A clear cover for a robotic mower's all-round camera. Datum: the lid's flat top, on the camera's axis; x forward, mm.

- Inside: a camera housing from x -149 to 100, 157 wide at its foot and 68 high. On the axis stands a mirror 46 wide, up to 120.
- Lid: collars hold the cover's foot 1 above it, over a sponge gasket. They have 2.3 pilot holes at x 111, 56, -6, -62, -118, -163, -197 and y ±52, 82, 95, 90, 77, 51, 24.
- The flat ends at x 150 and y ±114; a console stands at x -208.
- A camera pod sits against the front. Its plug needs a 5 x 12 passage at x 135, and its gate stub lies at x 139 to 140, 4 wide.
- Height at most 160.
- Hose, sun, branches; the overturned mower's 130 N.
- 20,000 a year.

Polycarbonate is clear and tough enough for branches and a roll-over. It must be a UV-stabilised grade, since plain polycarbonate yellows and turns brittle in the sun. One injection moulding, fed at the apex, has no flow line across the camera's view.

The contents set the form: steep in front, where the housing ends close to the pod, and long behind. The result is a teardrop, 124 mm high over the lid. Its surface is one smooth sweep, since an edge would break the picture. The wall is 3 mm throughout, so it bends the light evenly.

A 2.5 mm foot runs all round outside the wall. Fourteen screws press it on the gasket, close enough together to keep it sealed between them. The foot has the 5 x 12 mm slot for the pod's plug. A pocket 0.5 mm deep takes the gate stub, so that the pod stands flat.

The part in build123d (millimetres):

```python
"""Dome. The brief's datum, the lid's top on the camera's axis, lies at x 268, z 196 here."""

import functools
import math
from build123d import *

DRAFT = 1
SIDES = (1, -1)  # left, right
SUB = Mode.SUBTRACT
CLEAR3 = 3.4
GATE_SINK = 0.5  # a gate on a mating face lies so far under it
LID_Z = 196
SQUEEZED = 1
DOME_X, DOME_WALL = 265, 3
DOME = [(LID_Z + 2, 399, 74, 88), (232, 392, 83, 83), (262, 377, 114, 75), (290, 352, 161, 60), (308, 323, 202, 42), (317, 295, 238, 22), (320, 272, 260, 5)]
DOME_FOOT = [(414, 30, 20), (352, 82, 60), (262, 104, 120), (165, 92, 90), (63, 34, 20)]
DOME_SCREWS = [(379, 52), (324, 82), (262, 95), (206, 90), (150, 77), (105, 51), (71, 24)]
FOOT_Z, FOOT_TOP = LID_Z + SQUEEZED, LID_Z + 3.5
POD_X = 409
STALK_X = 403
STALK_SLOT = (5, 12, 0.8)  # length, width and corner: the pod's plug passes through it
POD_GATE_X, POD_GATE_W = POD_X - 2, 4  # the gate lies under the stalk's front wall


def both(points):
    return [(p[0], side * p[1], *p[2:]) for p in points for side in SIDES]


def slope(degrees):
    return math.tan(math.radians(degrees))


def rect(x0, x1, y0, y1, r=0):
    with BuildSketch() as sketch:
        with Locations(((x0 + x1) / 2, (y0 + y1) / 2)):
            RectangleRounded(abs(x1 - x0), abs(y1 - y0), r) if r else Rectangle(abs(x1 - x0), abs(y1 - y0))
    return sketch.sketch


def patch(at, length, width, r=0):
    return rect(at[0] - length / 2, at[0] + length / 2, at[1] - width / 2, at[1] + width / 2, r)


def outline(half, grow=0):
    """A closed outline from the corners (x, y, radius) of its left half, grown all round."""
    corners = [*half, *((x, -y, r) for x, y, r in half[::-1])]
    points, grown = [Vector(x, y) for x, y, _ in corners], []
    for k, p in enumerate(points):
        a, b = (p - points[k - 1]).normalized(), (points[(k + 1) % len(points)] - p).normalized()
        grown.append((p + Vector(a.Y + b.Y, -a.X - b.X) * (grow / (1 + a.dot(b))), corners[k][2] + math.copysign(1, a.cross(b).Z) * grow))
    with BuildSketch() as sketch:
        Polygon(*(p for p, _ in grown), align=None)
        for p, r in grown:
            fillet(sketch.vertices().sort_by_distance(p)[0], r)
    return sketch.sketch


def drafted(sketch, z0, z1, draft=DRAFT, on=Plane.XY):
    """The sketch (or several) extruded from z0 to z1, narrowing by the draft."""
    faces, rise = [f for s in (sketch if isinstance(sketch, list) else [sketch]) for f in s.faces()], (0, 0, abs(z1 - z0))
    solids = [Solid.extrude(f, rise) for f in faces]
    solids = [s.draft(s.faces().filter_by(lambda f: abs(f.normal_at().Z) < 0.5), Plane.XY, draft) for s in solids] if draft else solids
    return [on.offset(z0).location * (s if z1 > z0 else s.mirror(Plane.XY)) for s in solids]


def pad(sketch, z0, z1, draft=DRAFT, mode=Mode.ADD, on=Plane.XY):
    add(drafted(sketch, z0, z1, draft, on), mode=mode)


def cones(points, d, z0, z1, draft=DRAFT, on=Plane.XY):
    """Round posts from z0 to z1, d across at z1 and thicker toward z0 by the draft."""
    h, places = abs(z1 - z0), [on.location * Plane((p[0], p[1], z0), z_dir=(0, 0, z1 - z0)).location for p in points]
    return [at * (Solid.make_cone(d / 2 + h * slope(draft), d / 2, h) if draft else Solid.make_cylinder(d / 2, h)) for at in places]


def holes(points, d, z0, z1, draft=0, on=Plane.XY):
    add(cones(points, d, z0, z1, draft, on), mode=SUB)


def ring(half):
    """A closed, fair curve from the poles of its left half, nose first."""
    poles = [*half[::-1], *(Vector(p.X, -p.Y, p.Z) for p in half[1:-1])]
    return Wire([Edge.make_bspline(poles[-1:] + poles[:-1], range(len(poles) + 1), 3, periodic=True)])


def tangents(half):
    poles = [Vector(half[1].X, -half[1].Y, half[1].Z), *half, Vector(half[-2].X, -half[-2].Y, half[-2].Z)]
    return [(b - a).normalized() for a, b in zip(poles, poles[2:])]


def moved(half, out=0, up=0):
    """The poles moved outward in plan and upward, by one size or by one for each."""
    out, up = (v if isinstance(v, list) else [v] * len(half) for v in (out, up))
    return [p + Vector(t.Y, -t.X, 0).normalized() * o + Vector(0, 0, u) for p, t, o, u in zip(half, tangents(half), out, up)]


def level(half, z, draft=0):
    """The poles taken down or up to the height z, spreading downward by the draft."""
    return moved(half, [(p.Z - z) * slope(draft) for p in half], [z - p.Z for p in half])


def sunk(before, half, after, depth):
    """The poles moved into the skin, so that the bands on both sides lie depth lower."""
    normals = [[t.cross(way * (q - p)).normalized() for p, q, t in zip(half, other, tangents(half))] for way, other in ((-1, before), (1, after))]
    return [p - (m + n) * (depth / (1 + m.dot(n))) for p, m, n in zip(half, *normals)]


def skinned(*bands, capped=True):
    """A solid from bands, each lofted through its curves; the first and last curve are flat and get a lid, or they are the same."""
    faces = [f for band in bands for f in Shell.make_loft([ring(r) for r in band], ruled=len(band) == 2).faces()]
    faces += [Face(ring(r)) for r in (bands[0][0], bands[-1][-1])] if capped else []
    return Solid(Shell(faces))


@functools.cache
def dome_body(depth=0):
    """The teardrop, depth under its face; a hollow runs on through the foot."""
    front, back = ((1.02, 0), (0.97, 0.33), (0.76, 0.68), (0.4, 0.93), (0, 1.02)), ((0.3, 0.95), (0.6, 0.77), (0.84, 0.52), (0.97, 0.25), (1.015, 0))
    rows = [[Vector(DOME_X + (end - DOME_X) * u, wide * v, z) for end, shares in ((nose, front), (tail, back)) for u, v in shares] for z, nose, tail, wide in DOME]
    first = moved(rows[0], -depth)
    rows = [level(first, LID_Z - 1 if depth else FOOT_Z + 1, 2), *(sunk(*rows[k - 1:k + 2], depth) for k in range(1, len(rows) - 1)), moved(rows[-1], 0, -depth)]
    return skinned(rows)


def gate_pocket():
    """In the dome's foot, for what is left of the pod's gate."""
    return drafted(rect(POD_GATE_X - 0.4, POD_GATE_X + 2.5, -POD_GATE_W, POD_GATE_W, 0.8), FOOT_TOP, FOOT_TOP - GATE_SINK, 3)


with BuildPart() as dome:
    pad(outline(DOME_FOOT), FOOT_Z, FOOT_TOP, 0)
    add(dome_body())
    add(dome_body(DOME_WALL), mode=SUB)
    holes(both(DOME_SCREWS), CLEAR3, FOOT_Z, FOOT_TOP)
    pad(patch((STALK_X, 0), *STALK_SLOT), FOOT_Z, FOOT_TOP, 0, SUB)
    add(gate_pocket(), mode=SUB)

result = dome.part
```
